The machine's covers are 3 mm ABS shells with no flanges, and they must be screwed to a base plate below and a frame above. Please design the small block inside the shell that receives one such screw.

Datum: the cover's flat inner face, at the level where the base or frame bears on the block. For the frame, that is the cover's upper edge. The base is 5 mm thick and lies inside the shell, so there it is 5 mm above the cover's lower edge. The screw is M3, runs parallel to the cover, 7 mm from that face, and reaches up to 10 mm past that level. It will be undone for service, so the thread has to last. No screw or glue mark may show outside.

Someone may pick up the whole machine by its covers. That puts 45 N on a block, along the screw. Room temperature. Each machine has ten, so 1,500 a year.

No mark may show outside, so the block is bonded on. Making it of ABS, like the cover, lets a solvent weld the two.

It is a plain milled block, 24 x 14 x 12 mm. The 14 mm width puts the screw's hole in the middle, 7 mm from the cover, with 5 mm of plastic on either side.

The bonded face is 24 x 12 = 288 mm². The 45 N load shears it with 0.16 MPa. Its 7 mm offset adds peel at the edge: 45 x 7/(24 x 12²/6) = 0.55 MPa. Both are low for a solvent joint, but the joint must be made well.

A bare thread in ABS would wear, so the hole is 4 mm for a pressed M3 insert, 6 mm long. The hole runs right through, which gives the 10 mm of screw somewhere to go.

The model, in FreeCAD:

```python
"""Cleat. The screw's axis is x = y = 0, and the face y = -7 is bonded to the cover.
The base or frame bears on z = 12, where the insert is pressed in."""

import FreeCAD as App
import Part
from FreeCAD import Vector

CLEAT_L = 24
CLEAT_W = 14
CLEAT_H = 12
INSERT_D = 4

cleat = Part.makeBox(CLEAT_L, CLEAT_W, CLEAT_H, Vector(-CLEAT_L / 2, -CLEAT_W / 2, 0))
cleat = cleat.cut(Part.makeCylinder(INSERT_D / 2, CLEAT_H + 2, Vector(0, 0, -1)))

result = cleat
Part.show(result)
```
